- The common hinge of four fingers on a robot's hand, which guests touch and shake.
- Each finger's plastic tongue is 8 mm wide and turns on the part with a 2.2 mm hole. It sits in an 8.6 mm slot between two plastic ears.
- The fingers are 19 mm apart. Over the outermost ears the hand measures 73 mm, and nothing may stick out.
- The holes are 1.97 mm in six ears and 2.4 mm in the two innermost.
- Load: up to 70 N from a finger's tendon, in the middle of its slot. The joint swings through 80 degrees.
- It must not wander out, yet it has to be driven out when a finger is changed.
- Sweat and hand cleaner get on it.
- 120 a year.

One long pin replaces four short ones, because there is no room to put in single pins between fingers only 19 mm apart.

The holes set the diameter at 2 mm. The two innermost ears don't hold it, so across the middle fingers it spans 27.6 mm. With both pulling 70 N, each 4.3 mm from the next ear that holds, the bending moment between them is 70 × 4.3 = 301 N mm, or about 380 MPa on a 2 mm round. Annealed 304 would bend, so the rod has to be cold-drawn. Stainless also stands sweat and cleaner.

Ground rod comes in this size, so it only has to be cut to 73 mm, flush with the outer ears. Chamfers of 0.2 mm at both ends help it find eight ears and four tongues in a row.

Six ears grip it by 0.03 mm. A short knurl on the end that goes in last bites into the plastic and stops it from wandering; a punch still drives it out.

The part in build123d (millimetres):

```python
"""Knuckle pin."""

from functools import cache
from build123d import *

ADD = Mode.ADD
Z = Vector(0, 0, 1)
FINGER_PIN = 2
KNUCKLE_PIN_L = 73


def frame(origin, z=Z, x=None):
    return Location(Plane(Vector(origin), x_dir=x, z_dir=z))


def rod(d, start, end, mode=ADD):
    run = Vector(end) - Vector(start)
    with Locations(frame(start, run)):
        Cylinder(d / 2, run.length, align=(Align.CENTER, Align.CENTER, Align.MIN), mode=mode)


def disc(d, z0, z1, mode=ADD):
    rod(d, (0, 0, z0), (0, 0, z1), mode)


@cache
def make_pin(length):
    """The common pivot of four fingers. A knurl at one end bites into a printed ear; it is drawn plain"""
    with BuildPart() as pin:
        disc(FINGER_PIN, 0, length)
        chamfer(pin.edges().filter_by(GeomType.CIRCLE), 0.2)
    return pin.part


result = make_pin(KNUCKLE_PIN_L)
```
